- Carries a servo motor's stator, front bearing and shaft seal, and bolts it to the machine. Datum: mounting face, z rearward on the shaft axis, y up, angles from +x.
- Machine: pilot 95 h7 x 3; 100 square face; four M8 screws with 15 mm washers on a 115 circle at 45°; two M3 threads on it at 127° and 307°.
- Seal 35 x 5 from z -2.5. Bearing 52 x 15 from z 5.5, wave washer 2 mm ahead.
- Stator 92.16 x 50 from z 28, with a groove on top for a 3 mm dowel at z 75.5. Oven limit 200 °C.
- Rear bracket: joint at z 101, spigot 92.32 x 5, eight M4 on a 105 circle, 30° and 60° into each quadrant.
- Top, y 50: connector pedestal, 37.5 square on a gasket, held by four M3, 27 square about z 75.5; under it, lead bush 19 x 10 at z 87 and M4 earth screw at x -9.5, z 73.
- 880 N at the bearing, 14.34 N m, 105 °C, hosing, and IP67: no dust, and half an hour under 1 m of water. 10,000 a year.

The flange is the heavy section, 10 mm at the bolts, beside a barrel wall of 3.6 mm. That mix suits A356 poured in a gravity die, and 10,000 a year pays for one with a slide on each of four flats.

The seal, bearing, stator and spigot seats are turned. The stator's seat is 92 mm, so the stack is 0.16 mm tight; at 180 °C it drops in with about 0.15 mm of play and lands on a shoulder at z 28. The mouth is 92.4 mm, so the cold stack passes it freely. The dowel's hole in the top wall is 0.03 mm under size and holds it by press fit.

Eight webs 4.5 mm thick and the front wall carry the bearing hub's 880 N out to the barrel. The back of each flange corner is milled flat for its washer. The earth screw gets a raised boss, faced bare at 53 mm above the axis, which gives its thread more depth than the wall alone.

The model, in CadQuery:

```python
"""Housing."""

import math
import cadquery as cq

PITCH = {3: 0.5, 4: 0.7, 8: 1.25}
STOCK, HOUSING_STOCK = 0.5, 1.2  # left for machining: on the earth boss, and on the turned faces
LEAD_IN = 0.5
EDGE_BREAK = 0.3  # on the flange's cut edges, which the fitter's hand meets
FRAME, FLANGE_T, CORNER_D, CORNER_BLEND = 100, 10, 130, 8
PILOT_D, PILOT_H = 95, 3
BOLT_CIRCLE, BOLT_D = 115, 9
BOLT_SEAT_IN, BOLT_SEAT_R, FLANGE_STOCK, FLANGE_DRAFT = 31.9, 11.5, 1, 2  # the back of each corner is milled flat, for an M8 cap screw on an ISO 7092 washer
FACE_HOLE_ANGLE, SINK_D = 127, 3.8
RECESS_OUT, RECESS_IN, RECESS_DEPTH, SPOKE_W, SPOKE_STEP = 86, 46.5, 2, 12.5, 0.5
TOP_H = FRAME / 2
BODY_L, FLAT_W, BARREL_D, FLAT_R, ROOT_R, ARM_DRAFT = 101, 62.4, 99.2, 2.5, 2, 1.5
FLOOR_Z, HUB_D, HUB_END = 2.5, 60, 21  # front wall and bearing hub
WEBS, WEB_T, WEB_END, CORE_DRAFT = 8, 4.5, 15, 1
MOUTH_D = 92.4  # takes the bracket's spigot
TIE_R, TIE_ANGLES, TIE_TAP = 52.5, [a + 90 * k for k in range(4) for a in (30, 60)], 12
SLOT_Z, SLOT_L, SLOT_W, SLOT_CORNER, SLOT_DRAFT = 87, 19, 10, 3, 3  # way for the leads
EARTH_X, EARTH_Z, EARTH_BOSS_D, EARTH_H = 9.5, 73, 9, TOP_H + 3
PIN_D = 3
PIN_PRESS = 0.03
SEAL = (25, 35, 5)
SEAL_Z = -2.5
SEAL_LIP_D = 30
FRONT_BEARING = (25, 52, 15)
FRONT_BEARING_Z = 5.5
FRONT_SEAT_D = FRONT_BEARING[1] + 0.01
WAVE_H = 2
WAVE_Z = FRONT_BEARING_Z - WAVE_H
STATOR_D = 92
STACK_Z = 28
STACK_L = 50
STACK_END = STACK_Z + STACK_L
PEDESTAL_Z = 75.5
POWER_SCREWS = 27


def tan(angle):
    return math.tan(math.radians(angle))


def polar(r, angle):
    return r * math.cos(math.radians(angle)), r * math.sin(math.radians(angle))


def round_about(r, angles):
    return [polar(r, a) for a in angles]


def square(pitch):
    return [(x * pitch / 2, y * pitch / 2) for x, y in ((1, 1), (-1, 1), (-1, -1), (1, -1))]


def rear_face(z):
    return cq.Workplane("XY", origin=(0, 0, z))


def front_face(z):
    return cq.Workplane(cq.Plane(origin=(0, 0, z), xDir=(1, 0, 0), normal=(0, 0, -1)))


def top_face(height, z):
    return cq.Workplane(cq.Plane(origin=(0, height, z), xDir=(1, 0, 0), normal=(0, 1, 0)))


def half_section(points):
    """A turned outline from its (radius, z) corners."""
    return cq.Sketch().polygon([*points, points[0]])


def turned(section):
    return cq.Workplane("XZ").placeSketch(section).revolve(360, (0, 0, 0), (0, 1, 0))


def drill_depth(d, depth):
    return depth + 2 * PITCH[d]


def tapped_hole(places, d, depth):
    """Blind tapped holes at the current places."""
    return places.cboreHole(d - PITCH[d], d, depth, drill_depth(d, depth))


def frame_body(barrel, z, length):
    """Four arms, with the barrel showing in the corners between them; each arm's sides have draft toward its flat."""
    flat, waist = FLAT_W / 2, FLAT_W / 2 + FRAME / 2 * tan(ARM_DRAFT)
    arms = (
        rear_face(z)
        .polyline([(waist, 0), (flat, FRAME / 2), (-flat, FRAME / 2), (-waist, 0), (-flat, -FRAME / 2), (flat, -FRAME / 2)])
        .close()
        .extrude(length)
    )
    body = rear_face(z).circle(barrel / 2).extrude(length).union(arms).union(arms.rotate((0, 0, 0), (0, 0, 1), 90))
    body = body.edges("|Z").filter(lambda e: math.hypot(e.Center().x, e.Center().y) < barrel / 2 + 0.1).fillet(ROOT_R)
    return body.edges("|Z").filter(lambda e: max(abs(e.Center().x), abs(e.Center().y)) > FRAME / 2 - 0.01).fillet(FLAT_R)


SEAL_END = SEAL_Z + SEAL[2]
HOUSING_BORE = [  # seal seat, lip, floor for the wave washer, bearing seat, stator seat, mouth
    (SEAL[1] / 2 + LEAD_IN, -PILOT_H), (SEAL[1] / 2, -PILOT_H + LEAD_IN), (SEAL[1] / 2, SEAL_END), (SEAL_LIP_D / 2, SEAL_END), (SEAL_LIP_D / 2, WAVE_Z),
    (FRONT_SEAT_D / 2, WAVE_Z), (FRONT_SEAT_D / 2, HUB_END - LEAD_IN), (FRONT_SEAT_D / 2 + LEAD_IN, HUB_END), (FRONT_SEAT_D / 2 + LEAD_IN, STACK_Z),
    (STATOR_D / 2, STACK_Z), (STATOR_D / 2, STACK_END + 0.5), (MOUTH_D / 2, STACK_END + 1.5), (MOUTH_D / 2, BODY_L - 1), (MOUTH_D / 2 + LEAD_IN, BODY_L)]


def housing_room():
    """What the die's core forms"""
    mouth, end = MOUTH_D / 2 - HOUSING_STOCK, BODY_L + HOUSING_STOCK
    seat, shoulder = FRONT_BEARING[1] / 2 - HOUSING_STOCK, WAVE_Z + HOUSING_STOCK
    corners = [(14.2, shoulder), (seat - 0.7, shoulder), (seat, HUB_END), (HUB_D / 2, HUB_END), (HUB_D / 2 + 0.9, FLOOR_Z), (mouth - (end - FLOOR_Z) * tan(CORE_DRAFT), FLOOR_Z)]
    return (
        half_section([(0, -PILOT_H), (13.8, -PILOT_H), *corners, (mouth, end), (0, end)])
        .vertices(cq.selectors.BoxSelector((20, 0, -1), (FRAME / 2, HUB_END - 1, 1)))
        .fillet(2)
    )


def is_web_root(edge):
    x, y, z = edge.positionAt(0.5).toTuple()
    beside = min(abs(y * dx - x * dy) for dx, dy in round_about(1, range(0, 180, 360 // WEBS)))
    return beside < WEB_T / 2 + 0.1 and HUB_D / 2 < math.hypot(x, y) < STATOR_D / 2 and FLOOR_Z - 0.01 < z < WEB_END - 0.1


def lead_slot():
    return cq.Sketch().rect(SLOT_L, SLOT_W).vertices().fillet(SLOT_CORNER)


def flange_section():
    """The flange's back has draft for the die's slides, and blends into the barrel."""
    rim, barrel, back = CORNER_D / 2 + 1, BARREL_D / 2 - 0.1, FLANGE_T + FLANGE_STOCK
    root = (barrel, back + (rim - barrel) * tan(FLANGE_DRAFT))
    return (
        half_section([(0, -HOUSING_STOCK), (rim, -HOUSING_STOCK), (rim, back), root, (barrel, WEB_END), (0, WEB_END)])
        .vertices(cq.selectors.NearestToPointSelector((*root, 0)))
        .fillet(1.5)
    )


def recess_outline():
    """One pocket of the front recess, between two spokes."""
    r_out, r_in = RECESS_OUT / 2, RECESS_IN / 2
    a_out, a_in = (45 - math.degrees(math.asin(SPOKE_W / 2 / r)) for r in (r_out, r_in))
    return (
        cq.Sketch()
        .arc(polar(r_out, -a_out), (r_out, 0), polar(r_out, a_out))
        .segment(polar(r_out, a_out), polar(r_in, a_in))
        .arc(polar(r_in, a_in), (r_in, 0), polar(r_in, -a_in))
        .segment(polar(r_in, -a_in), polar(r_out, -a_out))
        .assemble()
        .vertices()
        .fillet(1)
    )


def housing_casting():
    flange = (
        rear_face(-HOUSING_STOCK)
        .rect(FRAME, FRAME)
        .extrude(BODY_L)
        .intersect(rear_face(-HOUSING_STOCK).circle(CORNER_D / 2).extrude(BODY_L))
        .edges("|Z")
        .fillet(CORNER_BLEND)
    )
    casting = turned(flange_section()).intersect(flange)
    casting = casting.union(frame_body(BARREL_D, -HOUSING_STOCK, BODY_L + 2 * HOUSING_STOCK))

    boss_h = EARTH_H + STOCK - TOP_H
    boss = cq.Solid.makeCone(
        EARTH_BOSS_D / 2, EARTH_BOSS_D / 2 - boss_h * tan(5), boss_h, cq.Vector(-EARTH_X, TOP_H, EARTH_Z), cq.Vector(0, 1, 0)
    )
    casting = casting.union(cq.Workplane(obj=boss))
    casting = casting.edges(cq.selectors.NearestToPointSelector((-EARTH_X, TOP_H, EARTH_Z))).fillet(1.5)

    pilot_r, pilot_h = PILOT_D / 2 + HOUSING_STOCK, PILOT_H - HOUSING_STOCK
    pilot = cq.Solid.makeCone(pilot_r, pilot_r - pilot_h * tan(3), pilot_h, cq.Vector(0, 0, -HOUSING_STOCK), cq.Vector(0, 0, -1))
    casting = casting.union(cq.Workplane(obj=pilot))

    casting = casting.cut(turned(half_section([
        (RECESS_IN / 2 - 0.4, -PILOT_H), (RECESS_OUT / 2 + 0.4, -PILOT_H),
        (RECESS_OUT / 2 + 0.2, SPOKE_STEP - PILOT_H), (RECESS_IN / 2 - 0.2, SPOKE_STEP - PILOT_H)])))
    recess = rear_face(-PILOT_H).placeSketch(recess_outline()).extrude(RECESS_DEPTH, taper=10)
    for angle in (0, 90, 180, 270):
        casting = casting.cut(recess.rotate((0, 0, 0), (0, 0, 1), angle))

    casting = casting.cut(turned(housing_room()))
    webs = (  # webs from the bearing hub to the wall
        rear_face(FLOOR_Z - 1)
        .polarArray((HUB_D + STATOR_D) / 4 - 1, 0, 360, WEBS)
        .rect((STATOR_D - HUB_D) / 2, WEB_T)
        .extrude(WEB_END - FLOOR_Z + 1, taper=2)
    )
    casting = casting.union(webs)
    casting = casting.edges().filter(is_web_root).fillet(1.5)
    slot = cq.Workplane("XZ", origin=(0, TOP_H, SLOT_Z)).placeSketch(lead_slot()).extrude(8, taper=SLOT_DRAFT)
    return casting.cut(slot)


def is_flange_rim(edge):
    """The outline of the flange's face, and the open sides of the bolt seats."""
    x, y, z = edge.positionAt(0.5).toTuple()
    outside = max(abs(x), abs(y)) > FRAME / 2 - 0.01 or math.hypot(x, y) > CORNER_D / 2 - 1
    return outside and any(abs(z - level) < 0.01 and abs(edge.startPoint().z - level) < 0.01 for level in (0, FLANGE_T))


housing = housing_casting()
housing = housing.cut(turned(half_section([
    (PILOT_D / 2 - LEAD_IN, -PILOT_H), (PILOT_D / 2, -PILOT_H + LEAD_IN), (PILOT_D / 2, 0), (CORNER_D, 0), (CORNER_D, -PILOT_H)])))
housing = housing.cut(turned(half_section([
    (0, -PILOT_H), *HOUSING_BORE, (CORNER_D, BODY_L), (CORNER_D, BODY_L + 2), (0, BODY_L + 2)])))
bolt_seats = (
    rear_face(FLANGE_T)
    .pushPoints(square(2 * BOLT_SEAT_IN + FRAME / 2))
    .rect(FRAME / 2, FRAME / 2)
    .extrude(FLANGE_T)
    .edges("|Z")
    .fillet(BOLT_SEAT_R)
)
housing = housing.cut(bolt_seats)
housing = (
    housing.copyWorkplane(front_face(0))
    .polarArray(BOLT_CIRCLE / 2, 45, 360, 4)
    .cskHole(BOLT_D, BOLT_D + 2 * LEAD_IN, 90, FLANGE_T)
    .copyWorkplane(front_face(0))
    .polarArray(BOLT_CIRCLE / 2, -FACE_HOLE_ANGLE, 360, 2)
    .cskHole(3, SINK_D, 90, FLANGE_T)
)
housing = housing.edges().filter(is_flange_rim).chamfer(EDGE_BREAK)
housing = (
    housing.copyWorkplane(rear_face(FLANGE_T))
    .polarArray(BOLT_CIRCLE / 2, 45, 360, 4)
    .cskHole(BOLT_D, BOLT_D + 2 * EDGE_BREAK, 90, FLANGE_T)
)
housing = tapped_hole(housing.copyWorkplane(rear_face(BODY_L)).pushPoints(round_about(TIE_R, TIE_ANGLES)), 4, TIE_TAP)
housing = (
    housing.copyWorkplane(top_face(TOP_H, PEDESTAL_Z))
    .pushPoints(square(POWER_SCREWS))
    .hole(3, 8)
    .copyWorkplane(top_face(TOP_H, PEDESTAL_Z))
    .pushPoints([(0, 0)])
    .hole(PIN_D - PIN_PRESS, 8)
)
housing = housing.cut(top_face(EARTH_H, EARTH_Z).pushPoints([(-EARTH_X, 0)]).circle(EARTH_BOSS_D / 2).extrude(2 * STOCK))
housing = housing.copyWorkplane(top_face(EARTH_H, EARTH_Z)).pushPoints([(-EARTH_X, 0)]).hole(4, 10)

result = housing
```
